Please design the upright for three of the four columns of a gantry; the fourth also carries cables and is a separate job. It stands between a base plate whose top is 20 mm above the floor and a head plate whose underside is 1,980.5 mm above it. The base plate has a 24 mm vent in its middle. Four M16 threads go right through each head plate, centred 5 mm outside the upright's flat faces, and two of the three heads also have two 12 mm dowel holes there, and four more M16 threads off the upright's corners, centred 5 mm outside both faces. Sheet-steel pyramids, top and bottom, lean against its four sides and need flat faces 200 mm apart.

The head carries up to 6 kN down. When the gantry brakes it is pushed sideways with 1,150 N, in either horizontal direction, and may move no more than 0.5 mm. A run into the end stops can put 7 kN on it for an instant, and nothing may yield. It stands indoors in coolant mist. We need 120 a year.

Sway decides the section, not strength. The flat sides 200 mm apart suggest a square tube, and 200 x 200 x 8 mm in S235 has a second moment of about 36 million mm⁴. As a cantilever 1,960.5 mm long it moves 0.38 mm under 1,150 N, inside the 0.5 mm. It is equally stiff in both directions, so the column can be turned either way.

The end-stop blow gives 7,000 N x 1,960.5 mm = 13.7 kN m, or 38 MPa at the foot. The 6 kN downwards adds 1 MPa.

The tube is stock, sawn to 1,960.5 mm and left without holes; the base plate's vent lets the air out in welding. Both cut ends are square and close against the plates for a fillet weld, all round at the foot. At the head the threads come through 3 mm inside the tube's outer face and the dowel holes 1 mm, so the weld stops 5 mm short of each hole. On the two heads with corner threads, these come within 6 mm of the tube, too near for a bead between, so the weld leaves out the rounded corners as well. That still leaves over 500 mm of weld. Paint goes on after welding, when every outer joint can be covered.

The part in build123d (millimetres):

```python
"""Column shaft, lying along x: x is the height above the floor, and one side lies on z = 0."""

from collections import namedtuple
from build123d import *

Tube = namedtuple("Tube", "width height wall radius start end")
CLEARANCE = {3: 3.4, 4: 4.5, 5: 5.5, 6: 6.6, 8: 9, 12: 13.5, 16: 20}  # through hole for each screw size; this shaft has none
COUNTERBORE = {5: 10, 6: 11, 8: 15}
PITCH = {3: 0.5, 4: 0.7, 5: 0.8, 6: 1, 8: 1.25, 12: 1.75, 16: 2}
LEAD_IN = 0.5
HEAD_Z = 2000
GRIND = 0.5  # ground off the head plate's top
BASE_T, HEAD_T = 20, 20 - GRIND  # thickness of the base plate, and of the head plate once ground
SHAFT = Tube(200, 200, 8, 16, BASE_T, HEAD_Z - HEAD_T)
HANGING = (Align.CENTER, Align.CENTER, Align.MAX)


def diameter(holes):
    return (holes.wide or CLEARANCE[holes.size]) if holes.kind in ("clear", "counterbore") else holes.size


def drilled_depth(holes):
    """A blind thread's tap drill goes three pitches further."""
    return holes.depth + 3 * PITCH[holes.size]


def mouths(holes, sunk=0):
    return [Plane(p + holes.way * sunk, z_dir=-holes.way).location for p in holes.points]


def drill(groups):
    for holes in groups:
        with Locations(mouths(holes)):
            if holes.kind == "counterbore":
                CounterBoreHole(diameter(holes) / 2, COUNTERBORE[holes.size] / 2, holes.seat, holes.depth)
            elif holes.kind != "slot":
                Hole(diameter(holes) / 2, holes.depth)
            if holes.kind in ("bore", "paired", "socket"):
                Cone(holes.size / 2, holes.size / 2 + LEAD_IN, LEAD_IN, align=HANGING, mode=Mode.SUBTRACT)
            if holes.kind == "socket":
                with Locations((0, 0, -holes.depth)):
                    Cone(0, holes.size / 2, 0.3 * holes.size, align=HANGING, mode=Mode.SUBTRACT)
            if holes.kind == "blind":
                Hole((holes.size - PITCH[holes.size]) / 2, drilled_depth(holes))


tube = SHAFT
holes = ()

with BuildPart() as part:
    with BuildSketch(Plane.YZ.offset(tube.start)):
        with Locations((0, tube.height / 2)):
            RectangleRounded(tube.width, tube.height, tube.radius)
            RectangleRounded(tube.width - 2 * tube.wall, tube.height - 2 * tube.wall, tube.radius - tube.wall, mode=Mode.SUBTRACT)
    extrude(amount=tube.end - tube.start)
    drill(holes)

result = part.part
```
